In a condenser capsule, an M1.6 screw, 4 mm long, takes the signal from the middle of the film and must be anchored in a brass plate that stands at about 56 V, without touching it. The plate is 6 mm thick; from its front face a 5 mm hole runs back to a counterbore of 6.5 mm, 1 mm deep, in the rear face, and a second plate lies only 0.04 mm behind that. Since the film stands 40 µm off the front face, the anchor has to stay level with that face as the room warms and cools, and 8,000 are needed a year.

The anchor must insulate, hold a fine thread and grow with heat as brass does. PPS with 40% glass comes close, so I turn the bush from PPS-GF40 rod.

It is 5.03 mm across for the 5 mm hole, a light press fit, with a 0.2 mm chamfer at the tip to start it. It goes in from behind until its 6.3 mm flange meets the bottom of the counterbore. The screw then pulls the flange onto its seat and can't draw the bush out.

The flange is 0.8 mm thick and lies 0.2 mm below the rear face, clear of the second plate. The tip is lapped together with the plate's front, which makes the two flush without a tight tolerance on length, but only if the bush starts too long. At its finished length, 5.8 mm, it would have nothing to lap: one turned 0.05 mm short would end 0.05 mm below the face, more than the film's whole gap. So I make it 5.9 mm long. From the flange's shoulder to the tip it is turned 5.1 ± 0.05 mm long, so that 0.05 to 0.15 mm stands above the finished face for lapping.

The M1.6 thread runs right through and leaves 1.7 mm of plastic between screw and brass.

CAD program (CadQuery, mm):

```python
"""Centre bush. Pressed in from behind; its tip is lapped flush with the plate. It grows with heat nearly as brass does."""

import cadquery as cq

PLATE_H = 6
BUSH_D = 5
BUSH_TIGHT = 0.03
BUSH_LEAD = 0.2
BUSH_FLANGE_D = 6.3
BUSH_SEAT_H = 1
BUSH_SUNK = 0.2
BUSH_STOCK = 0.1  # stands above the plate's finished front, and is lapped off

flange = (
    cq.Workplane("XY", origin=(0, 0, BUSH_SUNK))
    .circle(BUSH_FLANGE_D / 2)
    .extrude(BUSH_SEAT_H - BUSH_SUNK)
)

result = (
    cq.Workplane("XY", origin=(0, 0, BUSH_SUNK))
    .circle((BUSH_D + BUSH_TIGHT) / 2)  # press fit
    .extrude(PLATE_H + BUSH_STOCK - BUSH_SUNK)
    .union(flange)
    .faces(">Z")
    .edges()
    .chamfer(BUSH_LEAD)
    .faces(">Z")
    .workplane()
    .hole(1.6)  # M1.6
)
```
